- One of the two skins that form an aileron. They meet on the chord plane and are bonded together over three ribs.
- Datum: the hinge line at the aileron's inboard end; y outboard, x aft. Length 1297 mm.
- Nose: turns ±20 degrees between fixed skins. These end 5 mm ahead of the hinge line, their inner edges 19.7 mm above and below it inboard and 10.2 mm outboard.
- The wing's trailing edge is 124.5 mm aft inboard and 72 mm outboard.
- Ribs at y 0 to 22, 673 to 723 and 1275 to 1297.
- Fixed hinge lugs, 4 mm thick, at y 6.5, 711.5 and 1290.5. A 6 mm horn at y 682.5 to 688.5. All pass through the nose.
- Air load about 160 N; hinge moment 5 N m, taken out at the horn.
- Rain and sun. Two per aircraft, 60 a year: lower skin on the right wing, upper skin on the left.

A long, shallow shell suits vacuum forming. I form 1.2 mm PC-ABS over a one-sided tool, sand its mating edges flat on a plate, then notch and paint it. The section is symmetrical about the chord plane, which is what lets the same skin serve below on one wing and above on the other.

The nose is an arc centred on the hinge line, with radius 18.2 mm inboard and 8.6 mm outboard. It keeps 2 mm or more from the fixed skins at every angle. From the arc a straight flank runs to the trailing edge, which is cut 3 mm short of the point, so that the closed aileron ends 0.7 to 0.9 mm thick. Two edges as formed would make 2.4 mm there and hold the skins apart, so the sanding has to scarf the inside over the last 6 mm inboard and 8 mm outboard, down to about 0.3 mm at the edge.

Notches 6.4 mm wide clear the middle lug by 1.2 mm a side. The end notches run out through the skin's ends, and a 7 mm slot takes the horn. The mating edge stands back 0.08 mm for the bond.

The model, in CadQuery:

```python
"""Aileron skin B, as it lies under the right wing: x aft from the hinge line, z up, and y from the aircraft's middle, so that the inboard end is at y 2651.5."""

import math
import cadquery as cq


def sin(degrees):
    return math.sin(math.radians(degrees))


def cos(degrees):
    return math.cos(math.radians(degrees))


SEAM = 0.08
PLY = 6
WING_WALL = 1.5
TAIL_WALL = 1.2
BOOM_Y, POD_HALF = 1180, 50
WING_ROOT = (BOOM_Y + POD_HALF + 2, -355, 185, 92)  # the aerofoils: y, nose, tail, thickness
WING_END = (3950, -205, 75, 40)
BLUNT = 3  # trailing edges are cut back so far, to about 1 mm thick
COVE_GAP = 0.9  # the fixed skins, carried on to the hinge, would clear the nose by so much
LUG_T = 4
NOTCH_HALF = 3.2
NOTCH_X = 10
HORN_T = 6
FLAP_END = 2650

ENDS = (FLAP_END + 1.5, WING_END[0] - 1.5)
ARM = 3340  # the plane of the linkage
BAY_RIB = ARM + 18
LUGS = (FLAP_END + 8, BAY_RIB + (PLY + LUG_T) / 2, WING_END[0] - 8)


def spread(first, last, count):
    return [first + (last - first) * k / (count - 1) for k in range(count)]


def foil(nose, tail, thick):
    """Half the thickness at the hinge, on a NACA four-digit thickness form."""
    u = -nose / (tail - nose)
    return 5 * thick * (0.2969 * math.sqrt(u) - 0.126 * u - 0.3516 * u**2 + 0.2843 * u**3 - 0.1036 * u**4)


def control(y):
    """Nose radius and chord of the control surface."""
    share = (y - WING_ROOT[0]) / (WING_END[0] - WING_ROOT[0])
    root, tip = foil(*WING_ROOT[1:]), foil(*WING_END[1:])
    radius = root + (tip - root) * share - WING_WALL - COVE_GAP
    return radius, WING_ROOT[2] + (WING_END[2] - WING_ROOT[2]) * share


def section(y):
    """Nose arc and flank of the skin's section, outside and inside."""
    radius, chord = control(y)
    lean = math.degrees(math.asin(radius / chord))
    inner = radius - TAIL_WALL

    def at(r, turn):
        return -r * cos(turn), -r * sin(turn)

    return (
        cq.Workplane("XZ", origin=(0, y, 0))
        .moveTo(-radius, 0)
        .threePointArc(at(radius, 45), at(radius, 90 + lean))
        .lineTo(chord, 0)
        .lineTo(inner / sin(lean), 0)
        .lineTo(*at(inner, 90 + lean))
        .threePointArc(at(inner, 45), (-inner, 0))
        .close()
        .val()
    )


skin = cq.Workplane(obj=cq.Solid.makeLoft([section(y) for y in spread(*ENDS, 4)]))

# the seam between the two skins
seam = (
    cq.Workplane("XY", origin=(50, sum(ENDS) / 2, -SEAM))
    .rect(300, ENDS[1] - ENDS[0] + 20)
    .extrude(5)
)
skin = skin.cut(seam)

# For lugs and horn
slots = [
    (ENDS[0] - 8, LUGS[0] + NOTCH_HALF),
    (LUGS[1] - NOTCH_HALF, LUGS[1] + NOTCH_HALF),
    (LUGS[2] - NOTCH_HALF, ENDS[1] + 8),
    (ARM - HORN_T - 0.5, ARM + 0.5),
]
for low, high in slots:
    notch = (
        cq.Workplane("XY")
        .center((-38 + NOTCH_X) / 2, (low + high) / 2)
        .rect(NOTCH_X + 38, high - low)
        .extrude(50, both=True)
        .edges("|Z")
        .fillet(NOTCH_HALF - 0.1)
    )
    skin = skin.cut(notch)

# the strip that comes off the trailing edge
edge = [(control(y)[1] - BLUNT, y) for y in (ENDS[0] - 8, ENDS[1] + 8)]
strip = (
    cq.Workplane("XY")
    .polyline([*edge[::-1], *((x + 7, y) for x, y in edge)])
    .close()
    .extrude(50, both=True)
)

result = skin.cut(strip)
```
